- Moving plate of a servo motor's holding brake. Springs push it on a friction disc; a magnet pulls it back by 0.12 mm.
- All positions are from the shaft's axis, angles from horizontal.
- Magnet: ring poles of 20 to 32 mm and 48 to 66 mm diameter; about 0.5 mWb passes from one to the other through this plate.
- Six springs of 40 N press at radius 28.5, at 0° and every 60° on.
- Friction disc: rubs on a band of 41 to 51 mm diameter, dry, with up to 1.9 N m on this face.
- Three fixed spacers, 6 mm across, at radius 29, at 30°, 150° and 270°, keep the plate from turning. Their length will follow its thickness.
- Shaft: 18 mm at most. Room: 74 mm bore.
- Up to 120 °C; 30,000 a year.

The plate is part of the magnet's circuit, so it is low-carbon steel, DC01, stamped from 4 mm strip. Grinding both faces brings it to 3.8 mm within 0.01 mm, because its thickness counts directly in a stroke of 0.12 mm.

Flux is most crowded at the inner pole's edge, at radius 16 mm. There the plate offers 2π x 16 x 3.8 = 382 mm², so 0.5 mWb gives 1.3 T, short of saturation.

It covers both poles, with an outside of 66 mm and a 20 mm bore that clears the shaft by 1 mm. Three slots 6.3 mm wide, open at the rim, take the spacers with 0.15 mm of play on each side, so the plate slides freely. The torque puts 1.9 N m / 29 mm / 3 = 22 N on each slot.

The faces are phosphated against rust and left dry, since oil would cost friction.

The part in FreeCAD (millimetres):

```python
"""Brake armature."""

import math

import FreeCAD as App
import Part
from FreeCAD import Vector

BRAKE_D = 66
BRAKE_BORE = 20
ARMATURE_T = 3.8
BRAKE_SCREW_R = 29
BRAKE_SCREW_ANGLE = 30
SPACER_D = 6

Z = Vector(0, 0, 1)


def armature_blank():
    blank = Part.makeCylinder(BRAKE_D / 2, ARMATURE_T)
    blank.rotate(Vector(0, 0, 0), Z, BRAKE_SCREW_ANGLE)  # the seam falls in a notch

    # the spacers take the brake's torque here
    notch_w = SPACER_D + 0.3
    notch = Part.makeCylinder(notch_w / 2, ARMATURE_T, Vector(BRAKE_SCREW_R, 0, 0))
    notch = notch.fuse(Part.makeBox(6, notch_w, ARMATURE_T, Vector(BRAKE_SCREW_R, -notch_w / 2, 0)))
    notch = notch.removeSplitter()
    for i in range(3):
        blank = blank.cut(notch.rotated(Vector(0, 0, 0), Z, BRAKE_SCREW_ANGLE + i * 120))

    # upright edges where the notches meet the rim
    corners = [e for e in blank.Edges
               if e.BoundBox.ZLength > ARMATURE_T / 2
               and math.hypot(e.CenterOfMass.x, e.CenterOfMass.y) > BRAKE_D / 2 - 0.1]
    return blank.makeFillet(2, corners)


armature = armature_blank().cut(Part.makeCylinder(BRAKE_BORE / 2, ARMATURE_T))

result = armature
Part.show(result)
```
